Wanted: the gear that splits the drive in a clockwork toy between its legs and its spark wheel.

All gears are module 0.4 with a 20° pressure angle. Around this gear's axis lie:
- the driver: 50 teeth, acetal, 2.3 mm wide, 16.2 mm away;
- the leg pinion: 10 teeth, acetal, profile shift 0.35 module, 8.34 mm away;
- the first fast pinion: 15 teeth, brass, same shift, 9.34 mm away.

All three mesh in the plane of the driver. The gear is pressed on a 2.4 mm steel shaft against a 3.0 mm collar and turns with it.

The driver's teeth push with up to 4.8 N, at about 100 rpm, indoors, with hardly any oil. Quiet running is welcome. We make 30,000 toys a year, with one of these in each.

The centre distances settle the tooth count: (50 + N) x 0.2 = 16.2 gives 31, and the two shifted pinions agree. The width is the driver's 2.3 mm.

I mould it in PA6. It runs quietly with little oil, and against acetal and brass it never rubs on its own kind. The load is low: 4.8 N on a tooth 2.3 mm wide gives roughly 15 MPa at the root.

A solid disc this thick would sink and pull the teeth out of round. Both faces are therefore recessed by 0.55 mm between 4.4 and 9.2 mm diameter. That leaves a 1.2 mm web, about 1.1 mm of rim under the teeth and 1.0 mm of hub wall, so all sections cool alike.

The bore is 2.36 mm, for 0.04 mm of grip on the shaft, with a 0.2 mm lead-in at each end. The full-width hub gives the press fit its length and a flat face against the collar.

The model, in FreeCAD:

```python
"""Idler gear."""

import FreeCAD as App
import Part
from FreeCAD import Vector
from math import acos, cos, degrees, pi, radians, sin, tan


def polar(length, angle):
    return Vector(length * cos(radians(angle)), length * sin(radians(angle)), 0)


MODULE, PRESSURE_ANGLE, THINNING = 0.4, 20, 0.03
IDLER_TEETH = 31
MAIN_WIDTH = 2.3
BORE_CHAMFER = 0.2
IDLER_WEB, IDLER_RIM_D, IDLER_HUB_D = 1.2, 9.2, 4.4
GRIP = 0.04
IDLER_BODY = 2.4


def gear_outline(teeth, shift=0.0, addendum=1.0, module=MODULE):
    """Involute spur teeth, one of them on +X."""
    alpha, pitch = radians(PRESSURE_ANGLE), module * teeth / 2
    base, tip, root = pitch * cos(alpha), pitch + module * (addendum + shift), pitch - module * (1.25 - shift)
    start = max(base, root)

    def half(r):
        roll = acos(min(base / r, 1))
        return degrees((pi / 2 + 2 * shift * tan(alpha) - THINNING / module) / teeth + tan(alpha) - alpha - tan(roll) + roll)

    flank = (start, (start + tip) / 2, tip)
    edges = []
    for k in range(teeth):
        turn = 360 * k / teeth
        if root < base:
            edges.append(Part.makeLine(polar(root, turn - half(base)), polar(base, turn - half(base))))
        edges.append(Part.Arc(*[polar(r, turn - half(r)) for r in flank]).toShape())
        edges.append(Part.makeLine(polar(tip, turn - half(tip)), polar(tip, turn + half(tip))))
        edges.append(Part.Arc(*[polar(r, turn + half(r)) for r in reversed(flank)]).toShape())
        if root < base:
            edges.append(Part.makeLine(polar(base, turn + half(base)), polar(root, turn + half(base))))
        edges.append(Part.makeLine(polar(root, turn + half(start)), polar(root, turn + 360 / teeth - half(start))))
    return Part.Face(Part.Wire(edges))


def gear_bore(seat_d, start, end):
    """Tight on its seat, with a lead-in at each end."""
    r, c = (seat_d - GRIP) / 2, BORE_CHAMFER
    lower = Part.makeCone(r + c, r, c, Vector(0, 0, start))
    seat = Part.makeCylinder(r, end - start - 2 * c, Vector(0, 0, start + c))
    upper = Part.makeCone(r, r + c, c, Vector(0, 0, end - c))
    return seat.multiFuse([lower, upper])


gear = gear_outline(IDLER_TEETH).extrude(Vector(0, 0, MAIN_WIDTH))
for start in (0, (MAIN_WIDTH + IDLER_WEB) / 2):
    depth = (MAIN_WIDTH - IDLER_WEB) / 2
    rim = Part.makeCylinder(IDLER_RIM_D / 2, depth, Vector(0, 0, start))
    hub = Part.makeCylinder(IDLER_HUB_D / 2, depth, Vector(0, 0, start))
    gear = gear.cut(rim.cut(hub))
gear = gear.cut(gear_bore(IDLER_BODY, 0, MAIN_WIDTH))

result = gear
Part.show(result)
```
